Half of the sealed float that holds up the hose end of a pool cleaner.

- Two halves make one float. Together they must lift at least 130 g in water, down to 3 m deep, and never leak.
- Datum: the float's middle plane, on its turning axis.
- The float turns between two wire legs, 58.5 mm apart inside, each with a spacer ring 1.2 mm thick.
- Each leg ends in a 3.5 mm wire tip that points inward along the axis and stops 21.5 mm from the middle plane.
- A cross bar between the legs leaves 56 mm from the axis.
- Out of the water the float rests on a plastic tube, and it may be knocked or dropped.
- Sun and chlorine.
- 100,000 halves a year.

If both halves are the same, one mould serves, so I give the seam a step over half its circumference and a matching rebate over the other half. Two shells then locate each other face to face.

The float is 81 mm across and 52 mm thick, with slightly domed faces. It displaces about 219 cm³ and weighs about 74 g, which leaves 145 g of lift.

The shell is ABS, which moulds and welds well. Plain ABS turns brittle in the sun, so it must be a grade stabilised against sunlight and chlorine. The 4 mm wall has to hold the 1.5 mm step and, beside it, a small ridge that melts in ultrasonic welding and closes the seam. At 3 m depth the face sees 0.03 N/mm²; as a flat disc of 36.5 mm radius it would carry about 3 MPa.

The wire tip turns in a blind hole, 3.8 mm across, with 0.4 mm left at its end. A 2.5 mm floor behind it keeps the inside sealed. The injection mould parts at the widest line, just above the weld.

The model, in OpenSCAD:

```openscad
// Float shell. Half of the float, its seam on z = 0. The step on one side enters the rebate of its twin, and their two half ridges make a ring.
// It is drawn as moulded, standing on its twin: the weld melts the ridges into the seam and closes it.

$fn = 144;
eps = 0.01;

WALL = 2.5;
FIT_DRAFT = 0.6;
LEAD_IN = 0.5;
PIVOT_BOSS_D = 9;
FLOAT_R = 40.5;
FLOAT_HALF = 26;
FLOAT_RIM_HALF = 18;
FLOAT_EDGE_R = 5;
FLOAT_WALL = 4;  // this wall leaves 145 g of lift
FLOAT_STEP = 1.5;
FLOAT_STEP_WIDTH = 1.5;
RIDGE_R = 39.1;  // energy director for the ultrasonic weld
RIDGE_HEIGHT = 0.4;
RIDGE_WIDTH = 0.8;
STUB_TIP_Y = 21.5;
STUB_HOLE_D = 3.8;
STUB_END_PLAY = 0.4;

hub_r = PIVOT_BOSS_D / 2;
inside = FLOAT_R - FLOAT_WALL;
rim = RIDGE_HEIGHT / 2;
step_r = inside + FLOAT_STEP_WIDTH;
floor = STUB_TIP_Y - STUB_END_PLAY - WALL;
dome = FLOAT_HALF - 0.4;
dome_r = 108;
corner = [inside - 0.5, FLOAT_RIM_HALF + 1.1 - FLOAT_WALL];
depth = FLOAT_STEP + RIDGE_HEIGHT + 0.1;

// Points of an arc, without its last one.
function arc(centre, r, from, to, steps = 12) =
    [for (i = [0 : steps - 1])
        let (angle = from + (to - from) * i / steps)
        centre + r * [cos(angle), sin(angle)]];

// An arc of radius r from a to b, then a fillet into the straight side from b down to foot.
function domed(a, b, foot, r, fillet_r) =
    let (
        chord = b - a,
        up = [-chord.y, chord.x] / norm(chord),
        centre = (a + b) / 2 - up * sqrt(r * r - chord * chord / 4),
        down = (foot - b) / norm(foot - b),
        inward = [down.y, -down.x],
        q = b + inward * fillet_r - centre,
        along = -q * down - sqrt(pow(q * down, 2) - q * q + pow(r - fillet_r, 2)),
        fillet_centre = centre + q + down * along,
        start = atan2(a.y - centre.y, a.x - centre.x),
        tangent = atan2(fillet_centre.y - centre.y, fillet_centre.x - centre.x),
        end = atan2(-inward.y, -inward.x)
    )
    concat(arc(centre, r, start, tangent),
           arc(fillet_centre, fillet_r, tangent, end),
           [fillet_centre - inward * fillet_r]);

function reversed(points) = [for (i = [len(points) - 1 : -1 : 0]) points[i]];

// Half a turn through (radius, height), on the +y side.
module half_turned(points) {
    rotate_extrude(angle = 180) polygon(points);
}

// The blind hole in which a leg's bent end turns. It stays blind to keep the float sealed.
module stub_hole() {
    r = STUB_HOLE_D / 2;
    bottom = STUB_TIP_Y - STUB_END_PLAY;
    mouth = r + (FLOAT_HALF - bottom) * tan(FIT_DRAFT);
    rotate_extrude()
        polygon([[0, FLOAT_HALF + eps], [mouth + 0.3, FLOAT_HALF + eps], [mouth + 0.3, FLOAT_HALF],
                 [mouth, FLOAT_HALF - 0.3], [r, bottom], [0, bottom]]);
}

module body() {
    outer = domed([hub_r + 0.4, dome], [FLOAT_R - 0.6, FLOAT_RIM_HALF], [FLOAT_R, LEAD_IN],
                  dome_r, FLOAT_EDGE_R);
    inner = domed([hub_r, dome - FLOAT_WALL], corner, [inside, rim],
                  dome_r - FLOAT_WALL, 1.5);
    rotate_extrude()
        polygon(concat(
            [[0, FLOAT_HALF], [hub_r, FLOAT_HALF]],
            outer,
            [[FLOAT_R, LEAD_IN], [FLOAT_R - 0.3, rim], [inside, rim]],
            reversed(inner),
            [[hub_r - 1, floor], [0, floor]]
        ));
}

module step() {
    half_turned([[inside, rim + eps], [step_r - 0.05, rim + eps], [step_r - 0.05, rim],
                 [step_r - 0.15, -FLOAT_STEP], [inside + 0.05, -FLOAT_STEP], [inside, rim]]);
}

module rebate() {
    rotate([0, 0, 180])
        half_turned([[inside - 1, rim - eps], [step_r, rim - eps], [step_r, rim],
                     [step_r - 0.05, depth], [inside - 1, depth]]);
}

module ridge() {
    half_turned([[RIDGE_R - RIDGE_WIDTH / 2, rim + eps], [RIDGE_R + RIDGE_WIDTH / 2, rim + eps],
                 [RIDGE_R + RIDGE_WIDTH / 2, rim], [RIDGE_R + 0.05, -rim],
                 [RIDGE_R - 0.05, -rim], [RIDGE_R - RIDGE_WIDTH / 2, rim]]);
}

union() {
    difference() {
        body();
        stub_hole();
        rebate();
    }
    step();
    ridge();
}
```
